- Closes the load side of an upright wall on a mobile robot. Heavy rolls hang 25 mm away from it.
- Datum: the wall's lower edge and the middle of its length.
- Neighbour: a bent 2 mm steel strip forms the wall's top and ends. It is 1,200 mm long and 480 mm high outside, with 4 mm outside radii at the upper corners. This part closes the strip's open side.
- Behind: a welded frame stands 3 mm inside the wall's outer plane.
- Below the far end lies a folding cover. It begins 468 mm from the middle and rises 14 mm above the lower edge.
- No load but handling. The casing is lifted off for service.
- People touch it; no seam may catch a sleeve.
- 120 a year, in dry rooms.

Only 3 mm is free in front of the frame, so the face is one flat sheet, 2 mm thick, with no flanges or ribs behind it. That leaves 1 mm of air. DC01 is laser cut to the strip's outside outline, 1,200 x 480 mm with 4 mm upper corners, and welded onto the strip's edges. The seam then lies on the corner, where it can be ground flush. The strip stiffens the sheet along the top and both ends.

At the far end the lower edge steps up by 22 mm from 466 mm outward. This clears the folding cover by 8 mm in height and 2 mm in length.

The sheet has no holes. No screw, sensor or cable meets it, and the lifting screw behind it is seen through a 16 mm hole in the wall's other face, so a sight hole here would serve nothing.

The cut edges are broken after welding, as hands meet them, and the whole casing is powder coated.

CAD program (FreeCAD, mm):

```python
"""Inner face."""

import FreeCAD as App
import Part
from FreeCAD import Vector

SHEET = 2
WALL_LENGTH = 1200
WALL_HEIGHT = 480
NOTCH_Y, NOTCH_Z = 466, 22  # the wall's far end overhangs the bellows

y, r = WALL_LENGTH / 2, 2 * SHEET
points = [(-y, 0), (NOTCH_Y, 0), (NOTCH_Y, NOTCH_Z), (y, NOTCH_Z), (y, WALL_HEIGHT), (-y, WALL_HEIGHT)]
outline = Part.makePolygon([Vector(*p) for p in points + points[:1]])
part = Part.Face(outline).extrude(Vector(0, 0, SHEET))

# round the two top corners
corners = [
    e for e in part.Edges
    if abs(e.CenterOfMass.y - WALL_HEIGHT) < 1e-4 and abs(e.Length - SHEET) < 1e-4
]
result = part.makeFillet(r, corners)
Part.show(result)
```
